- Inner half of a flooded gear case on the left of a spa robot. It also carries the wheel.
- Datum: x from the wheel axis, z from the floor, y outward from the robot's centre. Wheel axis at z 50.
- Dry housing at y 76: two bosses, 6.9 mm across and reaching y 86, at (16, 56) and (-14, 72). Chassis screw at (-86.5, 47.5).
- Outer cover meets it at y 82. Three 2.9 mm thread-forming screws hold it on posts that end at y 88, at (-63.5, 22), (-109.5, 11.8) and (-106, 51.5). Its 17.2 mm hole goes round the axle from y 91.6 to 94.
- Floor strip: two pegs, 3.8 mm across and reaching y 78.4, at (-74, 16.5) and (-83, 12).
- Wheel: from y 95 to 119, its bore about 16.9 mm and ending at y 116, kept by a 10 mm snap pin.
- Driving disc, 37.4 mm across, at (-31.2, 45.6).
- Three idlers on 3 mm pins at (-52.9, 39.6), (-75, 33.5), (-97.9, 36.2); roller gear with a 17 mm journal at (-126.5, 29). Gears start at y 80.5.
- Wheel load 22 N, knocks to 200 N.
- Trapped air must escape upward.
- 30,000 a year.

Wheel, idlers and roller gear must keep their distances, so I seat them all in one moulding. PC-ABS takes the knocks.

The axle is a hollow stub growing out of the 2.4 mm floor, 17.1 mm across at its root. A knock of 200 N at mid-wheel, 28.6 mm out, gives 5.7 N m, or 17 MPa there. Its bore has a shoulder at y 100 for the snap pin.

The floor round the root is weaker. As a plate held about 17 mm from the axis, twice the stub's radius, it would take about 1.3 × 5,700 / (17 × 2.4²) = 76 MPa, and PC-ABS yields at about 55. But the axle would then move about 0.4 mm at y 93, and the cover's hole stops it after 0.2 mm, so the floor sees about half, 38 MPa. A sharp root could bring that past yield, so a radius of 1.5 mm runs round it. At 0.6 of the floor's thickness it leaves a peak of about 1.3 times the 38, or 49 MPa.

Low bosses carry the idler pins, and a collar forms the roller gear's bearing. A 38.4 mm hole lets the driving disc through. Two sockets slip over the housing's bosses, so these locate the case and the screws only clamp it.

Two notches in the upper rim let the air out. Everything draws along y, so a plain two-plate mould parted at the seam is enough.

The model, in CadQuery:

```python
"""Left cheek case. Here y is the height above the floor and z runs outward from the robot's centre: the brief's z and y."""

import math
import cadquery as cq

DRAFT = 0.7
PILOT_D = 2.3
CLEAR_D = 3.3
BOSS_D = 6.6
WHEEL_R = 50
WHEEL_OUT = 119
AXLE_R = 8.4
AXLE_ROOT_R = 1.5  # a sharp root could take the floor past yield when the wheel is knocked
HUB_PIN_R = 5
HUB_CATCH = 100
HUB_SEAT = WHEEL_OUT - 3
ROLLER = (-126.5, 29)
RING_TEETH, PINION_TEETH, DRIVE_TEETH, IDLER_TEETH, ROLLER_TEETH = 80, 17, 22, 23, 36
PINION_TURN, IDLER_TURNS = 188, (195.5, 195.5)  # directions from shaft to shaft
GEAR_IN = 80.5
GEAR_OUT = 87.5
ROLLER_JOURNAL_R = 8.5
IDLER_PIN = (3, 14)
DISC_R = 18.7
IDLER_ROOM = IDLER_TEETH / 2 + 1.7
CHEEK_IN = 76
CHEEK_SEAM = 82
CHEEK_WALL = 2.4
CHEEK = [(-148.5, 7, 21.9), (-122, 7), (-105, 5, 1.5), (-104.5, 12.5, 4.4), (-95, 12.5, 4.4), (-94.5, 5, 1.5), (-80, 4.5, 4), (-63, 17.5, 6), (-44, 23, 30),
         (-16, 23, 12), (26, 46, 10), (24, 66, 8), (-12, 83.8, 4), (-56.7, 58.2, 6), (-66.7, 55.6, 6), (-81, 47.3), (-87, 57.7, 3), (-108, 57.7, 5), (-121, 51, 10), (-148.5, 51, 21.9)]
COVER_SCREWS = [(-63.5, 22), (-109.5, 11.8), (-106, 51.5)]
CHASSIS_SCREW = (-86.5, 47.5)
HULL_SCREWS = [(16, 56), (-14, 72)]
CHEEK_VENTS, CHEEK_VENT_D, CHEEK_VENT_DRAFT = [(-97, 56.5), (-12, 82)], 7, 5  # notches at the seam let the air out of both crowns of the gear room
STRIP_PEGS = [(-74, 16.5), (-83, 12)]


def tan(degrees):
    return math.tan(math.radians(degrees))


def polar(r, degrees, centre=(0, 0)):
    return centre[0] + r * math.cos(math.radians(degrees)), centre[1] + r * math.sin(math.radians(degrees))


def grown(points, by):
    """The points of a closed counterclockwise outline, moved outward."""
    flat = [cq.Vector(*p[:2]) for p in points]
    out = []
    for k, p in enumerate(points):
        a, b = (flat[k] - flat[k - 1]).normalized(), (flat[(k + 1) % len(flat)] - flat[k]).normalized()
        q = flat[k] + cq.Vector(a.y + b.y, -a.x - b.x) * (by / (1 + a.dot(b)))
        rounding = [max(r + by * math.copysign(1, a.cross(b).z), 0.3) for r in p[2:]]
        out.append((q.x, q.y, *rounding))
    return out


def outline(workplane, points):
    """A closed wire of lines and rounded corners; the third number of a point is its radius."""
    flat = [cq.Vector(*p[:2]) for p in points]
    for k, (p, here) in enumerate(zip(points, flat)):
        come, rounded = here, len(p) > 2
        if rounded:
            a, b = (flat[k - 1] - here).normalized(), (flat[(k + 1) % len(flat)] - here).normalized()
            half = a.getAngle(b) / 2
            come, go = (here + d * (p[2] / math.tan(half)) for d in (a, b))
            middle = here + (a + b).normalized() * (p[2] / math.sin(half) - p[2])
        workplane = workplane.lineTo(come.x, come.y) if k else workplane.moveTo(come.x, come.y)
        if rounded:
            workplane = workplane.threePointArc((middle.x, middle.y), (go.x, go.y))
    return workplane.close()


def prism(points, start, end, draft, grow=0.0):
    """An outline drawn at start and carried to end, narrowing by the draft."""
    sections = [(start, grow), (end, grow - abs(end - start) * tan(draft))]
    wires = [outline(cq.Workplane("XY", origin=(0, 0, z)), grown(points, by)).val() for z, by in sections]
    return cq.Workplane(obj=cq.Solid.makeLoft(wires, True))


def turned(profile, at):
    """A profile, as radius and height, revolved about the upright axis through a point."""
    return outline(cq.Workplane("XZ", origin=(*at, 0)), profile).revolve(360, (0, 0), (0, 1))


def pilot(at, mouth, depth):
    """The cored hole for a thread-forming screw, with its lead-in."""
    profile = [(0, -0.5), (PILOT_D / 2 + 0.4, -0.5), (PILOT_D / 2 + 0.4, 0), (PILOT_D / 2, 0.5), (PILOT_D / 2 - depth * tan(0.55), depth), (0, depth)]
    return turned([(r, mouth - down) for r, down in profile], at)


def studs(d, points, start, end, draft=DRAFT):
    """Round bosses or core pins, d across at their start."""
    length = abs(end - start)
    seat, way = cq.Vector(0, 0, start), cq.Vector(0, 0, math.copysign(1, end - start))
    if draft:
        stud = cq.Solid.makeCone(d / 2, d / 2 - length * tan(draft), length, seat, way)
    else:
        stud = cq.Solid.makeCylinder(d / 2, length, seat, way)
    return cq.Workplane("XY").pushPoints(points).eachpoint(lambda loc: stud.moved(loc))


AXLE = (0, WHEEL_R)
PINION = polar((RING_TEETH - PINION_TEETH) / 2, PINION_TURN, AXLE)
IDLERS = [polar((DRIVE_TEETH + IDLER_TEETH) / 2, IDLER_TURNS[0], PINION)]
IDLERS.append(polar(IDLER_TEETH, IDLER_TURNS[1], IDLERS[0]))
LAST_SPAN, LAST_MESH = math.dist(IDLERS[1], ROLLER), (IDLER_TEETH + ROLLER_TEETH) / 2


def bearing_of(a, b):
    return math.degrees(math.atan2(b[1] - a[1], b[0] - a[0]))


IDLERS.append(polar(IDLER_TEETH, bearing_of(IDLERS[1], ROLLER) - math.degrees(math.acos((IDLER_TEETH**2 + LAST_SPAN**2 - LAST_MESH**2) / (2 * IDLER_TEETH * LAST_SPAN))), IDLERS[1]))

floor, post_top = CHEEK_IN + CHEEK_WALL, GEAR_OUT + 0.5
case = (
    prism(CHEEK, CHEEK_SEAM, CHEEK_IN, DRAFT)
    .cut(prism(CHEEK, CHEEK_SEAM + 1, floor, DRAFT, -CHEEK_WALL))
    .cut(studs(2 * IDLER_ROOM, [IDLERS[1]], floor, CHEEK_SEAM + 1, -DRAFT))
    .cut(studs(CHEEK_VENT_D, CHEEK_VENTS, CHEEK_SEAM + 1, floor, CHEEK_VENT_DRAFT))
)

# wheel axle, rounded into the floor at its root, with the shoulder that the hub pin snaps behind
root = AXLE_R + 0.15
foot = root + AXLE_ROOT_R + 0.5  # sunk in the floor
case = case.union(turned([(0, floor - 1), (foot, floor - 1), (foot, floor), (root, floor, AXLE_ROOT_R), (root - (HUB_SEAT - floor) * tan(0.55), HUB_SEAT), (0, HUB_SEAT)], AXLE))
case = case.cut(turned([(0, 70), (6.6, 70), (6.1, HUB_CATCH), (HUB_PIN_R + 0.05, HUB_CATCH), (HUB_PIN_R + 0.2, 115), (HUB_PIN_R + 0.9, HUB_SEAT + 0.2), (0, HUB_SEAT + 0.2)], AXLE))

# gear seats
case = (
    case.union(studs(6.2, IDLERS, floor, GEAR_IN - 0.2))
    .union(studs(2 * ROLLER_JOURNAL_R + 3.2, [ROLLER], floor, GEAR_IN - 0.2))
    .cut(studs(IDLER_PIN[0] + 0.1, IDLERS, GEAR_IN, CHEEK_IN + 1, 0))
    .cut(studs(2 * ROLLER_JOURNAL_R + 0.3, [ROLLER], GEAR_IN, CHEEK_IN - 1))
    .cut(studs(2 * DISC_R + 1, [PINION], floor + 0.1, CHEEK_IN - 1))
)

# screw posts, and sockets that go over the hull's bosses
case = case.union(studs(6.2, [*COVER_SCREWS, CHASSIS_SCREW], floor, post_top)).union(studs(11, HULL_SCREWS, floor, post_top))
for at in COVER_SCREWS:
    case = case.cut(pilot(at, post_top, 10.8))
case = (
    case.cut(studs(CLEAR_D + 0.2, [CHASSIS_SCREW, *HULL_SCREWS], post_top + 1, CHEEK_IN - 1, 0.55))
    .cut(studs(BOSS_D + 0.7, HULL_SCREWS, CHEEK_IN - 1, post_top - 2))
    .cut(studs(4, STRIP_PEGS, floor + 0.1, CHEEK_IN - 1))
)

result = case
```
